A 95 g tilting camera has to hang ahead of a drone's hub, where it sees the spray lance. The hub's lower plate offers three 3.4 mm holes: a pair 34 mm apart, and one on the centre line 11 mm ahead of the pair. Measured forward from that pair, the camera unit's four M3 holes lie at 69 and 99 mm, each 18 mm to either side of the centre line. Spacers 6 mm across and 8 mm long stand between this part and both neighbours. A 10 g shock puts 9.3 N on the camera, 84 mm ahead of the pair. The place is outdoors and wet; 200 a year.

All seven holes lie in one plane, so a flat plate does the job, and a laser cuts outline and holes in one go without tooling.

I use 3 mm 7075. The shock acts 73 mm ahead of the foremost hub screw, which makes 0.68 N m. Across that screw's hole 44.6 mm of width remain, and the stress is about 10 MPa.

The plate is 48 mm wide, which leaves more than 4 mm of metal outside the camera's holes. It is 113 mm long, from 6 mm behind the rear pair to 8 mm ahead of the foremost holes. All holes are 3.4 mm, for M3 screws with some play.

The corners have a 6 mm radius, since hands meet them. Tumbling breaks the cut edges before the plate is anodised black.

CAD program (CadQuery, mm):

```python
"""Camera tab. The origin is the hub's centre, at the height of the tab's underside; forward is -Y, and the rear pair of hub holes lies at y = -135."""

import cadquery as cq

CLEAR = {3: 3.4, 4: 4.5, 5: 5.5, 6: 6.6}
TAB_T = 3
CAMERA_Y = -219
GIMBAL_SIZE = (54, 46, 18)
GIMBAL_PITCH = (36, 30)
CAMERA_TAB_W, CAMERA_TAB_SCREWS = 48, [(17, -135), (-17, -135), (0, -146)]


def corners(width, length):
    return [(x * width / 2, y * length / 2) for x in (1, -1) for y in (1, -1)]


front, back = CAMERA_Y - GIMBAL_SIZE[1] / 2, CAMERA_TAB_SCREWS[0][1] + 6
result = (
    cq.Workplane("XY")
    .moveTo(0, (front + back) / 2)
    .rect(CAMERA_TAB_W, back - front)
    .extrude(TAB_T)
    .edges("|Z")
    .fillet(6)
    .faces(">Z")
    .workplane(origin=(0, 0, TAB_T))
    .pushPoints(CAMERA_TAB_SCREWS + [(x, CAMERA_Y + y) for x, y in corners(*GIMBAL_PITCH)])
    .hole(CLEAR[3])
)
```
